- Holds one gearmotor on the circuit board of a small robot car.
- Datum: board top z = 0, x along the car, wheel toward +y.
- Board: 1.6 mm thick, edge at y = 7.5. Holes of 2.2 mm at (±9.2, 0) and 1.6 mm at (±6.85, 5); the underside is accessible.
- Motor can: 12 mm round with flats 10 mm apart, one flat on the board, axis along y at z = 5, from y = -6.3 to 7.5.
- Gearbox back plate: 12 x 10 x 0.8 mm, from y = 7.5. Beyond it the gearbox is open as far as y = 10.5; gears there reach 5.2 mm either side of the axis.
- The wheel turns beyond y = 11.5.
- Loads: 30 N along x at y = 20.5, z = 5; 20 N upward at the same point; up to 150 N along y when a wheel is fitted or removed.
- Indoors, to 35 °C and 85 % humidity.
- Motor and bracket go onto the board together.
- 4,000 a year.

The motor must stay put under a sideways knock and an axial push, in air damp enough to swell plastics. I mould a saddle in PA6, which is tough and can give a little as the motor is pushed in.

Two ribs, 9.1 mm apart, bear on the can's round shoulders. They are 0.08 mm tight, so the motor stays in the bracket during fitting, as long as the bracket is dry. In room air PA6 grows about 0.7 %, which over 12 mm is the whole 0.08 mm, so the brackets stay in sealed bags until they are fitted. The 30 N knock puts 75 N on the outer rib. The legs are about 1.6 mm thick, about 1.2 mm where the nuts pass, and about 2.3 mm from the ears to the hooks' ends, up to the hooks' height.

The feet stop 0.4 mm above the board, so two M2 screws clamp the can and not the feet. Their nuts press into pockets in the ears. Pegs of 1.4 mm locate the bracket.

Each leg ends in a hook round the gearbox plate, with 0.1 mm of play each way. At 150 N the two hooks, 1.4 x 7.6 mm each, see about 7 MPa in shear. The legs beside the plate see far more. At 1.47 x 7.6 mm each, 75 N acting 1.1 mm off their middle would give 7 MPa of pull and 30 MPa of bending, 37 MPa in all. PA6 at 35 °C and 85 % humidity yields at roughly 30 MPa, so the hooks could bend open when a wheel is pulled off. The legs are therefore 0.8 mm thicker on the outside from the ears to the hooks' ends. At 2.27 x 7.6 mm the 75 N acts 1.5 mm off their middle and gives 4.3 MPa of pull and 17.2 MPa of bending, about 22 MPa in all.

CAD program (CadQuery, mm):

```python
"""Motor bracket. The board's top is z = 0, the screws lie on the x axis, the wheel is at +y."""

from math import cos, radians, sin, sqrt, tan
import cadquery as cq

SIDES = (-1, 1)  # left, right
DRAFT = 1
RIB_DRAFT = 0.6
LEAD_IN = 0.4
MOTOR_W = 12
MOTOR_H = 10
GEARBOX_L = 9
PLATE_T = 0.8
BOARD_W = 100
GEARBOX_Y = BOARD_W / 2 + GEARBOX_L
M2_HOLE = 2.2
BRACKET_W = 15.2
BRACKET_L = 11.5
BRACKET_H = 11.8
BRACKET_EDGE = 1.2
BRACKET_END_EDGE = 0.5
BRACKET_RIB = 1.2
BRACKET_RIB_IN = 1.2  # from the inboard end to the first saddle rib
BRACKET_RELIEF = 0.15  # between roof and can
BRACKET_HAUNCH = 1.5  # inside corner of roof and legs
BRACKET_BITE = 0.08  # of the ribs on the can's diameter, so that the motor stays in the bracket while both are fitted
BRACKET_GAP = 0.4  # the feet stay clear of the board, so that the screws' whole pull, 45 N each with the spring washers just flat, clamps the can
BRACKET_PEG_D = 1.4
BRACKET_PEG_AT = (6.85, 5)
HOOK_H = 8  # each leg ends in a hook round the gearbox's back plate
HOOK_T = 1.4
HOOK_REACH = 0.6  # over the plate's edge
HOOK_PLAY = 0.1  # on each side of the plate
HOOK_LEG = 0.8  # the legs are this much thicker outside, from the ears to the hooks' ends, so that a wheel pulled off doesn't bend the hooks open
EARS_APART = 18.4
EAR_Y = 42.5
PLATE_SLOT = PLATE_T + 2 * HOOK_PLAY
BRACKET_END = GEARBOX_Y - GEARBOX_L - HOOK_PLAY - EAR_Y  # from the screws to the roof's outboard end
EAR_BACK = BRACKET_L - BRACKET_END  # and to its inboard end
EAR_D = 7.8
EAR_H = 4.5
EAR_EDGE = 0.7
EAR_BLEND = 1.8  # into the legs, toward the wheel
NUT_SEAT = 2.6
NUT_GRIP = 0.08  # the nuts are pressed into their pockets
PEG_H = 1.5


def pair(at, span):
    return [(at[0] + side * span / 2, at[1]) for side in SIDES]


def bracket_saddle():
    """The outside of roof, legs and hooks."""
    length, lean = BRACKET_L + PLATE_SLOT + HOOK_T, (BRACKET_H - HOOK_H) * tan(radians(RIB_DRAFT))
    above_hooks = (
        cq.Workplane("YZ")
        .polyline([(BRACKET_END, HOOK_H), (length, HOOK_H), (length, BRACKET_H), (BRACKET_END - lean, BRACKET_H)])
        .close()
        .extrude(BRACKET_W, both=True)
    )
    saddle = (
        cq.Workplane("XY", origin=(0, length / 2 - EAR_BACK, BRACKET_GAP))
        .rect(BRACKET_W, length)
        .extrude(BRACKET_H - BRACKET_GAP, taper=RIB_DRAFT)
        .cut(above_hooks)
    )
    saddle = saddle.faces(">Z").edges("|Y").fillet(BRACKET_EDGE)
    saddle = saddle.faces(">Z").edges("|X").fillet(BRACKET_END_EDGE)
    leg_l = length - EAR_BACK - EAR_D / 2 + 1
    legs = (
        cq.Workplane("XY", origin=(0, length - EAR_BACK - leg_l / 2, BRACKET_GAP))
        .rect(BRACKET_W + 2 * HOOK_LEG, leg_l)
        .extrude(HOOK_H - BRACKET_GAP, taper=RIB_DRAFT)
    )  # the thicker legs, rooted in the ears
    return saddle.union(legs)


def bracket_room():
    """The tunnel for the N20's can, 12 round and 10 over the flats. Two ribs bear on the can's round shoulders, close to the legs.
    The gearbox's back plate, 12 x 0.8, lies in a slot between the outboard rib and the hooks, which stop the motor both ways."""
    r, axis, slope, roof = (MOTOR_W - BRACKET_BITE) / 2, MOTOR_H / 2, radians(DRAFT), MOTOR_H + BRACKET_RELIEF
    top, touch = sqrt(r * r - (roof - axis) ** 2), (r * cos(slope), axis + r * sin(slope))
    shoulder = (r * cos(radians(30)), axis + r * sin(radians(30)))
    foot = touch[0] + touch[1] * tan(slope)
    first_rib, last_rib = BRACKET_RIB_IN - EAR_BACK, BRACKET_END - BRACKET_RIB
    room = (
        cq.Workplane("XZ", origin=(0, BRACKET_END, 0))
        .moveTo(-foot, 0)
        .lineTo(foot, 0)
        .lineTo(*touch)
        .threePointArc(shoulder, (top, roof))
        .lineTo(-top, roof)
        .threePointArc((-shoulder[0], shoulder[1]), (-touch[0], touch[1]))
        .close()
        .extrude(BRACKET_L + 1)
    )
    roof_half = foot - roof * tan(slope)
    for start, end in ((-EAR_BACK - 1, first_rib), (first_rib + BRACKET_RIB, last_rib)):
        section = (
            cq.Workplane("XZ", origin=(0, end, 0))
            .polyline([(-foot, 0), (foot, 0), (roof_half, roof), (-roof_half, roof)])
            .close()
            .extrude(end - start)
            .edges("|Y")
            .edges(">Z")
            .fillet(BRACKET_HAUNCH)
        )
        room = room.union(section)
    spread = 2 * HOOK_H * tan(radians(RIB_DRAFT))  # the slot is wider at the board
    for width, length in (
        (MOTOR_W + HOOK_PLAY, PLATE_SLOT),
        (MOTOR_W - 2 * HOOK_REACH, PLATE_SLOT + HOOK_T + 1),
    ):
        room = room.union(
            cq.Workplane("XY", origin=(0, BRACKET_END + length / 2, 0))
            .rect(width + spread, length + spread)
            .extrude(HOOK_H, taper=RIB_DRAFT)
        )
    low, height = PLATE_SLOT / 2 + LEAD_IN + 0.1, 2 * LEAD_IN + 0.4
    high = low - height / tan(radians(62))
    lead_in = (
        cq.Workplane("YZ", origin=(0, BRACKET_END + PLATE_SLOT / 2, BRACKET_GAP))
        .polyline([(-low, 0), (low, 0), (high, height), (-high, height)])
        .close()
        .extrude((MOTOR_W + HOOK_PLAY) / 2, both=True)
    )  # leads the plate in
    return room.union(lead_in)


NUTS = {2: (4, 1.6), 3: (5.5, 2.4)}  # across flats and height

ears, pocket = pair((0, 0), EARS_APART), (NUTS[2][0] - NUT_GRIP) / 2


def nut_pockets(z, height, draft):
    """A hexagon over each ear, flats toward the legs, wider at the top."""
    hexagon = (
        cq.Workplane("XY")
        .polygon(6, 2 * pocket, circumscribed=True)
        .workplane(offset=height)
        .polygon(6, 2 * (pocket + height * tan(radians(draft))), circumscribed=True)
        .loft()
    )
    left, right = [hexagon.translate((x, y, z)) for x, y in ears]
    return left.union(right)


ear_x, ear_r = EARS_APART / 2, EAR_D / 2
root_x, root_y = (BRACKET_W - 0.6) / 2, EAR_D - 1
bracket = (
    cq.Workplane("XY", origin=(0, 0, BRACKET_GAP))
    .moveTo(-ear_x, -ear_r)
    .lineTo(ear_x, -ear_r)
    .threePointArc((ear_x + ear_r, 0), (ear_x, ear_r))
    .lineTo(root_x + EAR_BLEND, ear_r)
    .tangentArcPoint((root_x, ear_r + EAR_BLEND), relative=False)
    .lineTo(root_x, root_y)
    .lineTo(-root_x, root_y)
    .lineTo(-root_x, ear_r + EAR_BLEND)
    .tangentArcPoint((-root_x - EAR_BLEND, ear_r), relative=False)
    .lineTo(-ear_x, ear_r)
    .threePointArc((-ear_x - ear_r, 0), (-ear_x, -ear_r))
    .close()
    .extrude(EAR_H - BRACKET_GAP, taper=DRAFT)
    .faces(">Z")
    .edges()
    .fillet(EAR_EDGE)
)
saddle = bracket_saddle()
bracket = bracket.union(saddle).cut(bracket_room())
bracket = bracket.cut(nut_pockets(NUT_SEAT, BRACKET_H, RIB_DRAFT))  # pockets for ISO 4032 M2 nuts
mouths = nut_pockets(EAR_H - LEAD_IN, LEAD_IN, 35)
bracket = bracket.cut(mouths.cut(saddle))
bracket = bracket.cut(cq.Workplane("XY").pushPoints(ears).circle(M2_HOLE / 2).extrude(EAR_H))

peg_l = BRACKET_GAP + PEG_H
for x, y in pair((0, BRACKET_PEG_AT[1]), 2 * BRACKET_PEG_AT[0]):
    peg = cq.Solid.makeCone(
        BRACKET_PEG_D / 2,
        BRACKET_PEG_D / 2 - peg_l * tan(radians(DRAFT)),
        peg_l,
        cq.Vector(x, y, BRACKET_GAP),
        cq.Vector(0, 0, -1),
    )
    bracket = bracket.union(cq.Workplane(obj=peg))
bracket = bracket.faces("<Z").edges().chamfer(0.3)

result = bracket
```
